A bent steel tube leads a robot's main cable up through the floor of its turning column. The tube needs a foot that holds it to the underside of that floor. Take the middle of the seat as datum, x along its length.

- The seat is a recess of 138 x 98 mm with 11 mm corners, facing down. It has M6 threads, 8 mm deep, at (±54, ±38).
- The tube is 54 mm across, of mild steel, and is bent on a centre-line radius of 135 mm. It lies in the upright plane through the x axis and rises toward +x. The bend's centre is at x = -98, 96 mm above the seat.
- The joint to the tube is permanent.
- The load is the drag of the cable as the column turns.
- 400 a year.

The tube crosses this plate at about 44 degrees, so a round hole won't do. The plate is 4 mm thick and lies between 96 and 100 mm below the bend's centre. The tube's outer side, on radius 162, cuts the seat's plane at x = 32.5. Its inner side, on radius 108, leaves the lower face at x = -57.2. A window from -57.3 to 32.7, 54.7 mm wide at most, is too tight: near x = -8 and x = 18 it leaves the tube less than 0.1 mm at each side, and a tube widens sideways as it is bent, so the plate won't go over it. The window is therefore 1 mm larger all round. It runs from -58.3 to 33.7 and is 56.7 mm wide at most; the weld bridges the gap. Such an egg shape costs nothing extra on a laser.

S235 welds readily to the tube. At 4 mm an M6x10 screw still has 6 mm of thread. The outline of 136 x 96 mm with 10 mm corners leaves 1 mm all round in the recess, and 9.7 mm of plate beyond the window's long end. Four 6.6 mm holes take the screws. The plate is tumbled before welding, then painted together with the tube.

The model, in FreeCAD:

```python
"""Elbow flange. z = 0 is the face on the seat, and z points down."""

import FreeCAD as App
import Part
from FreeCAD import Vector


def corners(u, v):
    return [(u, v), (-u, v), (-u, -v), (u, -v)]


CLEAR = {3: 3.4, 4: 4.5, 5: 5.5, 6: 6.6, 8: 9, 10: 11, 12: 13.5, 16: 17.5, 20: 22, 24: 26}
ELBOW_FLANGE_T = 4
ELBOW_FLANGE = (136, 96)
ELBOW_SCREWS = corners(54, 38)
ELBOW_WINDOW = [(-58.3, 0), (-50.6, 13.4), (-32.4, 23.6), (-8.1, 28), (10.3, 26.4), (25.7, 18), (33.7, 0)]  # half the flange's hole, which the tube crosses at a slant, with 1 mm of room


def centred(width, height, thickness, corner):
    plate = Part.makeBox(width, height, thickness, Vector(-width / 2, -height / 2, 0))
    upright = [e for e in plate.Edges if e.BoundBox.ZLength > thickness / 2]
    return plate.makeFillet(corner, upright)


def make_elbow_flange():
    rim = ELBOW_WINDOW + [(x, -y) for x, y in ELBOW_WINDOW[-2:0:-1]]
    rim = [Vector(x, y, 0) for x, y in rim]
    arcs = [Part.Arc(rim[k - 1], rim[k], rim[k + 1]).toShape() for k in range(0, len(rim), 2)]
    window = Part.Face(Part.Wire(arcs)).extrude(Vector(0, 0, ELBOW_FLANGE_T))
    holes = [Part.makeCylinder(CLEAR[6] / 2, ELBOW_FLANGE_T, Vector(x, y, 0)) for x, y in ELBOW_SCREWS]
    return centred(*ELBOW_FLANGE, ELBOW_FLANGE_T, 10).cut([window] + holes)


result = make_elbow_flange()
Part.show(result)
```
